On top of a robot's swivel an open well, 222 mm across in a rim of 252 mm, must be closed against spatter on its far half, where the cables leave; the segment beyond x = 70 mm may stay open, as a stop buffer's boss, 42 mm across at x = 100 mm and y = 46 mm, rises 8 mm above the rim there. From the swivel's axis, with x to the rear, y to the far side and heights from the rim, a 17 mm harness leaves along y at x = −18 mm and a 20 mm pair of welding cables at x = 36 mm, both in clips that reach 24 mm high and, sideways, from x = −28.5 to 48 mm. The rim has M4 threads at 118 mm radius, at 55°, 117° and 140° from x, and the cover, of which 1,200 are made a year, carries no load but its own weight.

The cover has to lie flat on the rim and still clear clips 24 mm high. One sheet does both if it is folded into a tunnel over the cables: 2 mm DC01, laser-cut, with four square bends of 2 mm inside radius, then powder-coated.

Inside, the tunnel is 82 mm wide and 26 mm high, centred on x = 9 mm. That leaves 2 mm above the clips and 2 mm beside the welding cables' clip. It runs from y = 0 to 110 mm and is open at both ends: the cables come out at the far one, and the other faces the well's near half, which this cover leaves open.

The brims follow the rim at about 124 mm radius on one side and end at x = 74 mm on the other. Four bends add up their errors, so the three screw holes are 5 mm for M4.

The model, in build123d:

```python
"""Swivel cover, upside down as it is folded: the origin lies on the tunnel's top, 28 mm above the rim and 9 mm behind the swivel's axis; x runs to the rear, y to the near side and z down."""

import copy
import math
from collections import namedtuple
from build123d import *

CUT = Mode.SUBTRACT
Metric = namedtuple("Metric", "pitch drill clear head key bore")
METRIC = {3: Metric(0.5, 2.5, 3.4, 5.5, 2.5, 6.5), 4: Metric(0.7, 3.3, 4.5, 7, 3, 8), 5: Metric(0.8, 4.2, 5.5, 8.5, 4, 10),
          6: Metric(1, 5, 6.6, 10, 5, 11), 8: Metric(1.25, 6.8, 9, 13, 6, 15), 10: Metric(1.5, 8.5, 11, 16, 8, 18),
          12: Metric(1.75, 10.2, 13.5, 18, 10, 20), 16: Metric(2, 14, 17.5, 24, 14, 26)}
DRILL_POINT = 0.18  # height of a 140 degree point, in diameters


def level(z, x=0, y=0):
    """Sketch plane (x, y), looking up."""
    return Plane((x, y, z), (1, 0, 0), (0, 0, 1))


def over(plane):
    """The same plane, looking the other way."""
    return Plane(plane.origin, plane.x_dir, -plane.z_dir)


def polar(radius, angle, x=0, y=0):
    return x + radius * math.cos(math.radians(angle)), y + radius * math.sin(math.radians(angle))


def outline(points):
    """A face through corners (x, y) or (x, y, radius)."""
    spots, turns = [Vector(p[0], p[1]) for p in points], []
    for k, point in enumerate(points):
        here = spots[k]
        back, ahead = (spots[k - 1] - here).normalized(), (spots[(k + 1) % len(spots)] - here).normalized()
        if len(point) > 2:
            half = math.acos(back.dot(ahead)) / 2
            leg, rise = point[2] / math.tan(half), point[2] / math.sin(half) - point[2]
            turns.append((here + back * leg, here + (back + ahead).normalized() * rise, here + ahead * leg))
        else:
            turns.append((here,))
    edges = []
    for turn, following in zip(turns, turns[1:] + turns[:1]):
        if len(turn) > 1:
            edges.append(Edge.make_three_point_arc(*turn))
        if (following[0] - turn[-1]).length > 1e-6:
            edges.append(Edge.make_line(turn[-1], following[0]))
    return Face(Wire(edges))


def disc(diameter, x=0, y=0):
    return Face(Wire.make_circle(diameter / 2, level(0, x, y)))


def spun(profile):
    return Solid.revolve(Plane.XZ * outline(profile), 360, Axis.Z)


def pins(diameter, points, plane, height, mode=Mode.ADD):
    add([Solid.extrude(plane * disc(diameter, *p), plane.z_dir * height) for p in points], mode=mode)


Bend = namedtuple("Bend", "start end angle radius")
K_FACTOR = 0.38


def folded(flat, thickness, bends, plane=Plane.XY):
    """Folds a flat blank on the brake: what lies left of each bend line turns up."""
    sheet = Solid.extrude(flat, (0, 0, thickness))
    for bend in bends:
        along = (Vector(bend.end) - Vector(bend.start)).normalized()
        left, allowance = Vector(0, 0, 1).cross(along), math.radians(abs(bend.angle)) * (bend.radius + K_FACTOR * thickness)
        first = Plane(Vector(bend.start) - left * allowance / 2, z_dir=left)
        hinge = Axis(first.origin + Vector(0, 0, thickness + bend.radius), along) if bend.angle > 0 else Axis(first.origin - Vector(0, 0, bend.radius), -along)
        leg = sheet.split(first.offset(allowance), Keep.TOP).translate(-left * allowance).rotate(hinge, abs(bend.angle))
        sheet = sheet.split(first, Keep.BOTTOM)
        sheet = sheet.fuse(Solid.revolve(sheet.faces().sort_by(Axis(first.origin, left))[-1], abs(bend.angle), hinge), leg)
    add(plane * sheet)


class Screws:
    """A screw pattern. Its plane is the joint face and looks toward the heads; grip is the clamped thickness."""

    def __init__(self, size, length, grip, points, plane=Plane.XY, flip=False, sunk=0, washer=0):
        self.size, self.length, self.grip, self.sunk, self.washer, self.metric = size, length, grip, sunk, washer, METRIC[size]
        self.points = [(x, -y) for x, y in points] if flip else points
        self.plane = over(plane) if flip else plane
        self.thread_depth = math.ceil(length - grip - washer + 1.5 * self.metric.pitch)
        self.drill_depth = math.ceil(self.thread_depth + 2 * self.metric.pitch)

    def on(self, plane):
        """The same pattern in another piece's frame."""
        other = copy.copy(self)
        other.plane = plane
        return other

    def spots(self, height=0):
        return [self.plane.location * Pos(x, y, height) for x, y in self.points]

    def heads(self):
        return self.spots(self.grip + self.washer)

    def tap(self):
        r, core, end = self.size / 2, self.metric.drill / 2, self.drill_depth
        hole = spun([(0, 0.01), (r, 0.01), (r, -self.thread_depth), (core, -self.thread_depth), (core, -end), (0, -end - 2 * core * DRILL_POINT)])
        add([spot * hole for spot in self.spots()], mode=CUT)

    def clear(self):
        pins(self.metric.clear, self.points, self.plane, self.grip, CUT)
        if self.sunk:
            pins(self.metric.bore, self.points, self.plane.offset(self.grip), self.sunk, CUT)

    def threads(self):
        return [{"male": False, "d": self.size, "pitch": self.metric.pitch, "from": list(a.position), "to": list(b.position)}
                for a, b in zip(self.spots(), self.spots(-self.thread_depth))]


WAIST = 240
SHEET = 2
DRUM_TOP = 280
SWIVEL_COVER_SCREWS = Screws(4, 10, SHEET, [polar(118, a) for a in (55, 117, 140)], level(DRUM_TOP))


def pierced(face, *holes):
    """A flat blank less its holes, each a face or (diameter, points)."""
    cuts = [cut for hole in holes for cut in ([hole] if isinstance(hole, Face) else [disc(hole[0], *p) for p in hole[1]])]
    return Face(face.outer_wire(), [cut.outer_wire() for cut in cuts])


def bend_allowance(radius, thickness):
    return math.pi / 2 * (radius + K_FACTOR * thickness)


HAT_BEND = bend_allowance(SHEET, SHEET)
TUNNEL_AT, TUNNEL_TOP, TUNNEL_SIDE, TUNNEL_LENGTH = 9, 39, 20, 110
TUNNEL_LINES = TUNNEL_TOP + TUNNEL_SIDE + 1.5 * HAT_BEND, TUNNEL_TOP + HAT_BEND / 2
SWIVEL_COVER_BENDS = [Bend((side * x, (side - 1) * TUNNEL_LENGTH / 2), (side * x, -(side + 1) * TUNNEL_LENGTH / 2), angle, SHEET) for x, angle in zip(TUNNEL_LINES, (-90, 90)) for side in (1, -1)]


def swivel_cover_flat():
    def unrolled(points):
        return [(x - TUNNEL_AT + math.copysign(TUNNEL_SIDE + 2 * HAT_BEND - 3 * SHEET, x), -y, *radius) for x, y, *radius in points]

    rim = [polar(WAIST / 2 + 4, 117.5), (*polar((WAIST / 2 + 4) / math.cos(math.radians(30)), 147.5), WAIST / 2 + 3), (-WAIST / 2 - 4, 0, 1)]
    shape = [(74, 0, 3), (74, 101, 3), (61, TUNNEL_LENGTH), (rim[0][0], TUNNEL_LENGTH), *rim[1:]]
    return pierced(outline(unrolled(shape)[::-1]), (5, unrolled(SWIVEL_COVER_SCREWS.points)))


flat = swivel_cover_flat()
thickness = SHEET
bends = SWIVEL_COVER_BENDS

with BuildPart() as piece:
    folded(flat, thickness, bends)

result = piece.part
```
